A SCARA robot's forearm carries motors, belts and a wired control panel in the open. It needs a housing over them that one person can lift off without unplugging anything.

x runs forward from the elbow's axis, z up from the forearm's rim. The rim is 494 mm long from x = -59, 120 mm wide at the rear, 136 at x = 160 and 110 at the nose; a lip, 3 mm high, stands 4.5 mm inside it. The tallest motor reaches z = 126 at x 53 to 113. The panel stays put: its face lies at z = 166 over the elbow and falls 6° forward, with M4 threads for the housing 87 and 183 mm down the slope from there, ±28 mm. At 27 mm an angled swivel fitting, 54 mm across, stands on the face and leads the forearm's lines back to the robot's base in a Ø45 conduit. A support at the nose ends at z = 85, with M4 threads at (354, ±21).

At x = 375 a Ø25 shaft slides up and down in a Ø40 sleeve, which turns but stays at its height and ends at z = 93. The housing must lift over its Ø46 collar, yet keep fingers from the belts. Indoor use; 600 a year.

The shape needs ledges, screw seats and a clean outside in one light piece, so it is injection moulded in PC-ABS, 3 mm thick. Everything is drafted for one straight pull, and the mould parts at the rim.

The roof follows what lies below: high over the elbow, falling 6° with the panel, then down to the nose. A recess opens over the panel. Its 1 mm ledge and four ears rest on the panel's face and are screwed there, so the housing lifts off the forearm and the panel stays. But the recess is closed round the conduit: the housing stays threaded on it, and comes wholly away only once the lines are unplugged. The conduit's fitting also leans some 20 mm back over the recess's rear edge, and must be held 30 mm forward, off its seat, while the housing rises past it. So as drawn the housing misses the need to lift off with everything plugged in. The recess must open to the rear: a slot 60 mm wide, through roof and rear wall down to the rim, lets the 54 mm fitting and the conduit out while the arm is straight. A separate piece, slid in from behind under the conduit and screwed to the housing, closes the slot.

At the nose a rounded turret rises round the shaft. Its deck has a Ø49 hole, which passes the Ø46 collar and leaves 4.5 mm round the sleeve, too little for a finger. Two screws draw the deck down on the nose support. Deck and wall meet in 1.5 mm radii, against cracks in that corner.

Round the lip the rim has over 1 mm of room, because a moulding this long varies in shrinkage.

CAD program (CadQuery, mm):

```python
"""Cover. Here z = 320 is the forearm's rim, and the quill is the sliding shaft."""

import math
import cadquery as cq

OUTER = 375
SHEET = 2
SEAM = 320
SEAM_PLAN = (-59, 59, 60, 68, 55, 435, 20)  # rear end, length of its curve, half widths at rear, waist and nose, front end, nose corner
WAIST, NOSE_BOW, STATIONS = 160, 5, (50, 80, 115, 150, 185, 212, 245, 280, 315)
ROOF_Z, ROOF_TILT, ROOF_KNEE = 496, 6, 212
ROOF_FRONT = [(270, 452), (325, 425), (375, 391), (411, 371), (440, 357)]
COVER_WALL = 3
COVER_FILLET = COVER_WALL / 2  # where the turret's deck meets its wall, above and below
COVER_RINGS = [  # plan, share of the roof's height, and how far the inside lies in and down, in walls
    (SEAM_PLAN, 0, 1, 0), ((-52, 54, 55.5, 64, 54, 434, 20), 0.45, 1, 0.1), ((-38, 47, 50, 57.5, 51.5, 431, 20), 0.8, 0.95, 0.3),
    ((-24, 40, 45, 48.5, 44, 425, 18), 0.945, 0.6, 0.85), ((-4, 28, 39, 36, 28, 412, 14), 1, 0.2, 1.05)]
TURRET_TOP, TURRET_X, TURRET_SIZE, TURRET_R, TURRET_DRAFT = 420, OUTER + 4, 74, 26, 3
TURRET_BLEND = [(-1.5, 5.5), (0.4, 2.4), (2, 0.7), (4.5, -0.8), (-1.5, -1.5)]  # its section: out from the wall, and up from the roof
TURRET_RIM, TURRET_DECK, TURRET_HOLE = 2.2, 408, 49  # the deck keeps fingers from the belts, and lifts over the top collar
NOSE_SCREWS = [(OUTER - 21, y) for y in (-21, 21)]
NOSE_STAND = dict(web=318, toe=361, top_half=27, top=TURRET_DECK - COVER_WALL)  # the support under the deck
RECESS = (-1, 208, 37, 32, 28, 10)  # from, to, half widths and corner radii at rear and front
PANEL_LOW = -12
LEDGE, LEDGE_WIDE, EAR_R = PANEL_LOW + SHEET + COVER_WALL, 1, 5.5  # the cover's rim on the panel, with an ear for each screw
COVER_SCREWS = [(x, side * y) for x, y in ((88, 28), (184, 28)) for side in (-1, 1)]
PANEL = cq.Location((0, 0, ROOF_Z), (0, 1, 0), ROOF_TILT)


def along(table, x):
    """The value at x on straight lines through the rows of a table."""
    for (x0, v0), (x1, v1) in zip(table, table[1:]):
        if x <= x1:
            break
    return v0 + (v1 - v0) * (x - x0) / (x1 - x0)


def even(rows, count=14):
    """Rows at even steps, on curves that pass through the given ones and never overshoot them."""
    steps = [math.dist(a[:2], b[:2]) for a, b in zip(rows, rows[1:])]
    rates = [[(v - u) / h for u, v in zip(a, b)] for a, b, h in zip(rows, rows[1:], steps)]
    slopes = [rates[0], *([2 * p * q / (p + q) if p * q > 0 else 0 for p, q in zip(a, b)] for a, b in zip(rates, rates[1:])), rates[-1]]
    for i in range(count):
        s, k = i * sum(steps) / (count - 1), 0
        while k < len(steps) - 1 and s > steps[k]:
            s, k = s - steps[k], k + 1
        t, h = s / steps[k], steps[k]
        yield [(1 + 2 * t) * (1 - t) ** 2 * a + t * (1 - t) ** 2 * h * p + t * t * (3 - 2 * t) * b + t * t * (t - 1) * h * q for a, b, p, q in zip(rows[k], rows[k + 1], slopes[k], slopes[k + 1])]


def lofted(wires):
    """A solid with straight sides between level or tilted outlines."""
    return cq.Workplane(obj=cq.Solid.makeLoft(wires, True))


def skin_faces(wires, ruled=False):
    """The curved skin through a row of wires, without flat ends."""
    return [f for f in cq.Solid.makeLoft(wires, ruled).Faces() if f.geomType() != "PLANE"]


def sewn(faces):
    return cq.Solid.makeSolid(cq.Shell.makeShell(faces)).fix()


def rounded(corners, z=0.0):
    """A level outline through (x, y, radius) corners."""
    face = cq.Face.makeFromWires(cq.Wire.makePolygon([cq.Vector(x, y, z) for x, y, _ in corners], close=True))
    for x, y, r in corners:
        if r:
            corner = min(face.Vertices(), key=lambda v: math.dist(v.toTuple(), (x, y, z)))
            face = face.fillet2D(r, [corner])
    return face.outerWire()


def box_plan(z, x0, x1, half, corner):
    return rounded([(x0, -half, corner), (x1, -half, corner), (x1, half, corner), (x0, half, corner)], z)


def arm_points(plan, inset=0.0):
    """Half the outline of the outer arm, from its rear end to its nose."""
    rear, curve, w_rear, w_waist, w_nose, front, corner = plan
    x0, x1 = rear + curve, front - NOSE_BOW - corner
    curve, w_rear, w_waist, w_nose, front, corner = (v - inset for v in (curve, w_rear, w_waist, w_nose, front, corner))
    width = lambda x: w_waist + ((w_rear - w_waist) * ((x - WAIST) / (x0 - WAIST)) ** 2 if x < WAIST else (w_nose - w_waist) * ((x - WAIST) / (x1 - WAIST)) ** 2)
    points = [(x0 - curve * math.cos(a), (w_rear - 0.5) * math.sin(a)) for a in map(math.radians, (0, 18, 36, 54, 72))]
    points += [(x, width(x)) for x in (x0 + 6, *STATIONS, (STATIONS[-1] + x1) / 2)]
    points += [(x1 + corner * math.sin(a), w_nose - corner + corner * math.cos(a)) for a in map(math.radians, (3, 28, 53, 75))]
    return points + [(front - NOSE_BOW / 3, (w_nose - 0.75 * corner) / 2), (front, 0)]


def arm_ring(plan, height, inset=0.0):
    """Both halves of a ring round the outer arm; height gives its z at each x."""
    seam, points, run = arm_points(SEAM_PLAN), arm_points(plan, inset), [0.0]
    for p, q in zip(seam, seam[1:]):
        run.append(run[-1] + math.dist(p, q))
    ends = [math.dist(*points[:2]) / run[1], math.dist(*points[-2:]) / (run[-1] - run[-2])]
    return [
        cq.Edge.makeSpline(
            [cq.Vector(x, side * y, height(x)) for x, y in points],
            tangents=[cq.Vector(0, side * ends[0], 0), cq.Vector(0, -side * ends[1], 0)],
            parameters=run,
            scale=False,
        )
        for side in (1, -1)
    ]


def ringed(rings):
    """A solid through rings; the first is level, and the last is closed straight across."""
    sides = [f for k in (0, 1) for f in skin_faces([cq.Wire.assembleEdges([pair[k]]) for pair in rings])]
    floor = cq.Face.makeFromWires(cq.Wire.assembleEdges(rings[0]))
    return sewn([floor, *sides, cq.Face.makeRuledSurface(*rings[-1])])


def roof(x):
    return along([(0, ROOF_Z), (ROOF_KNEE, ROOF_Z - ROOF_KNEE * math.tan(math.radians(ROOF_TILT))), *ROOF_FRONT], max(x, 0))


def turret(inset, low=SEAM + 15, top=TURRET_TOP, draft=TURRET_DRAFT):
    """The rounded tower round the quill, or with a negative draft the well in it."""
    grow = lambda z: (TURRET_TOP - z) * math.tan(math.radians(draft)) - inset
    half = lambda z: TURRET_SIZE / 2 + grow(z)
    return lofted([box_plan(z, TURRET_X - half(z), TURRET_X + half(z), half(z), TURRET_R + grow(z)) for z in (low, top)])


def turret_well(wall=0):
    """The well in the turret, with a round edge at its floor; with a wall, its outside."""
    return turret(TURRET_RIM - wall, TURRET_DECK - wall, TURRET_TOP + 10, -1).edges("<Z").fillet(COVER_FILLET + wall)


def turret_room():
    """The turret's inside and the way to it for the nose stand's flange, both with a round edge under the deck"""
    top, half = NOSE_STAND["top"], NOSE_STAND["top_half"] + COVER_FILLET + 1
    flange = lofted([box_plan(top - down, NOSE_STAND["web"] - e, NOSE_STAND["toe"] + e, half + e, 4) for down, e in ((10, 0.5), (0, 0))])
    return [body.edges(">Z").fillet(COVER_FILLET) for body in (turret(COVER_WALL, top=top), flange)]


def turned(x, y, angle):
    """The vector (x, y), turned about z."""
    c, s = math.cos(math.radians(angle)), math.sin(math.radians(angle))
    return cq.Vector(x * c - y * s, x * s + y * c, 0)


def turret_blend(dome):
    """The hollow skirt in which the turret rises from the roof."""

    def height(p):
        upright = cq.Edge.makeLine(cq.Vector(p.x, p.y, SEAM), cq.Vector(p.x, p.y, ROOF_Z))
        return max(v.Z for v in upright.intersect(dome).Vertices())

    flat, rings = TURRET_SIZE / 2 - TURRET_R, [[] for _ in TURRET_BLEND]
    for turn in range(0, 360, 90):
        for y, angle in ((0, 0), *[(flat, 22.5 * k) for k in range(5)]):
            out = turned(1, 0, turn + angle)
            wall = cq.Vector(TURRET_X, 0, 0) + turned(flat, y, turn) + out * TURRET_R
            wall = wall + out * ((TURRET_TOP - height(wall)) * math.tan(math.radians(TURRET_DRAFT)))
            for points, (away, up) in zip(rings, TURRET_BLEND):
                points.append(wall + out * away + cq.Vector(0, 0, height(wall + out * max(away, 0)) + up))
    wires = [cq.Wire.assembleEdges([cq.Edge.makeSpline(points, periodic=True, parameters=list(range(len(points) + 1)))]) for points in rings]
    return sewn([*skin_faces(wires[:-1]), *skin_faces([*wires[-2:], wires[0]], ruled=True)])


def recess_plan(grow=0.0):
    x0, x1, w0, w1, r0, r1 = RECESS
    return rounded([(x0 - grow, -w0 - grow, r0 + grow), (x1 + grow, -w1 - grow, r1 + grow), (x1 + grow, w1 + grow, r1 + grow), (x0 - grow, w0 + grow, r0 + grow)])


def ear_plan(x, y, grow=0.0):
    """An ear round a cover screw, which runs out to the recess's wall."""
    r = EAR_R + grow
    return box_plan(0, -r, 12, r, r - 0.5).moved(cq.Location((x, y, 0), (0, 0, 1), math.copysign(90, y)))


def up(z):
    return cq.Location((0, 0, z))


def well(plan, z, grow, high):
    """A drafted, upright body that stands on a plane parallel to the roof."""
    floor = PANEL * up(z)
    return lofted([plan(grow).moved(floor), plan(grow + high * math.tan(math.radians(3))).moved(up(high) * floor)])


def cover_dome(wall):
    rows = even([(share * (ROOF_Z - SEAM), plan[3], share, inward, down, *plan) for plan, share, inward, down in COVER_RINGS], 16)
    return ringed([arm_ring(plan, lambda x: SEAM + share * (roof(x) - SEAM) - wall * down, wall * inward) for _, _, share, inward, down, *plan in rows])


def cover_skin():
    """The cover's outside, with the panel's recess."""
    dome = cover_dome(0)
    return (
        cq.Workplane(obj=dome)
        .union(turret(0))
        .union(turret_blend(dome))
        .cut(turret_well())
        .cut(well(recess_plan, LEDGE, 0, 30))
    )


def cover_room():
    """The cover's inside, which reaches up through turret, recess and screw holes."""
    room = cq.Workplane(obj=cover_dome(COVER_WALL)).cut(turret_well(COVER_WALL))
    for body in turret_room():
        room = room.union(body)
    deep = COVER_WALL + 1
    room = room.union(cq.Solid.makeCone(TURRET_HOLE / 2 + 0.2, TURRET_HOLE / 2, deep, cq.Vector(OUTER, 0, TURRET_DECK - deep)))
    room = room.cut(well(recess_plan, LEDGE - COVER_WALL, COVER_WALL, 40))

    top = PANEL * up(LEDGE)
    low = up(-8) * top
    opening = lofted([recess_plan(-LEDGE_WIDE).moved(top), recess_plan(0.3 - LEDGE_WIDE).moved(low)])
    for x, y in COVER_SCREWS:
        opening = opening.cut(lofted([ear_plan(x, y, 0.05).moved(up(1) * top), ear_plan(x, y, -0.35).moved(up(-1) * low)]))
    room = room.union(opening)
    for x, y in COVER_SCREWS:
        room = room.union(lofted([cq.Wire.makeCircle(r, cq.Vector(x, y, 0), cq.Vector(0, 0, 1)).moved(level) for level, r in ((top, 2.5), (low, 2.8))]))
    for x, y in NOSE_SCREWS:
        room = room.union(cq.Solid.makeCone(2.7, 2.5, deep, cq.Vector(x, y, TURRET_DECK - deep)))
    return room


cover = cover_skin().cut(cover_room())

result = cover
```
